A label applicator stands on a bolted frame. At each end of the frame, this bar keeps the front and rear posts apart at their upper ends.

- Posts: 45 x 45 mm aluminium profile with 8 mm slots. Their facing sides are 496 mm apart, and the bar fills that gap.
- Its outer side lies flush with the posts' outer sides, and its top with their tops.
- Corner plates lie across post and bar on the outer side. Each takes one M8 screw in the bar, at mid-height, 37.5 mm from the bar's end.
- Load: a person's 200 N push on the machine is shared by two bars, so 100 N along each.
- Dry indoor hall, wiped with a damp cloth.
- 60 a year.

The bar has to match the posts' faces and take a screw near each end. The posts' own 45 mm slot profile does both: its sides come flush, and a slot nut sits at 37.5 mm without any drilling. Strength hardly matters, since 100 N on roughly 950 mm² of section is 0.1 MPa.

Sixty bars a year do not justify a special section, so stock 6063-T6 is sawn to 496 mm and anodised. Length and squareness of the cut matter most, because the ends meet the posts. The profile's 8.5 mm core bore stays untapped at both ends. The corner plates alone hold the bar to the posts, so M10 threads there would take no screw, and would cost 120 tapped holes a year.

CAD program (CadQuery, mm):

```python
"""Side rail, drawn standing on end: z runs along the bar, from the middle of one end."""

import cadquery as cq


PROFILE, PROFILE_R, PROFILE_CORE = 45, 3, 8.5
GROOVE_MOUTH, GROOVE_LIP, GROOVE_W, GROOVE_DEEP, GROOVE_FLOOR = 8.2, 4.5, 20, 12.2, 16  # slot 8 groove
PROFILE_WALL = 2.2
RAIL_Y = 19.5
HOUSING_L = 580
SIDE_RAIL_L = HOUSING_L - 2 * RAIL_Y - PROFILE

length = SIDE_RAIL_L
half, floor = PROFILE / 2, PROFILE / 2 - GROOVE_DEEP

flank = [
    (GROOVE_MOUTH / 2, half),
    (GROOVE_MOUTH / 2, half - GROOVE_LIP),
    (GROOVE_W / 2, half - GROOVE_LIP),
    (GROOVE_W / 2, floor + (GROOVE_W - GROOVE_FLOOR) / 2),
    (GROOVE_FLOOR / 2, floor),
]
groove = (
    cq.Workplane("XY")
    .polyline(flank + [(-u, v) for u, v in flank[::-1]])
    .close()
    .extrude(length)
)

bar = cq.Workplane("XY").rect(PROFILE, PROFILE).extrude(length)
for angle in (0, 90, 180, 270):
    bar = bar.cut(groove.rotate((0, 0, 0), (0, 0, 1), angle))

corners = "(<X or >X) and (<Y or >Y)"
bar = bar.edges("|Z").edges(f"not ({corners})").fillet(0.6)
bar = bar.edges("|Z").edges(corners).fillet(PROFILE_R)

# the four corner voids
void_near, void_far = GROOVE_W / 2 + PROFILE_WALL, half - PROFILE_WALL
voids = (
    cq.Workplane("XY")
    .rarray(void_near + void_far, void_near + void_far, 2, 2)
    .rect(void_far - void_near, void_far - void_near)
    .extrude(length)
    .edges("|Z")
    .fillet(1)
)

core = cq.Workplane("XY").circle(PROFILE_CORE / 2).extrude(length)

result = bar.cut(voids).cut(core)
```
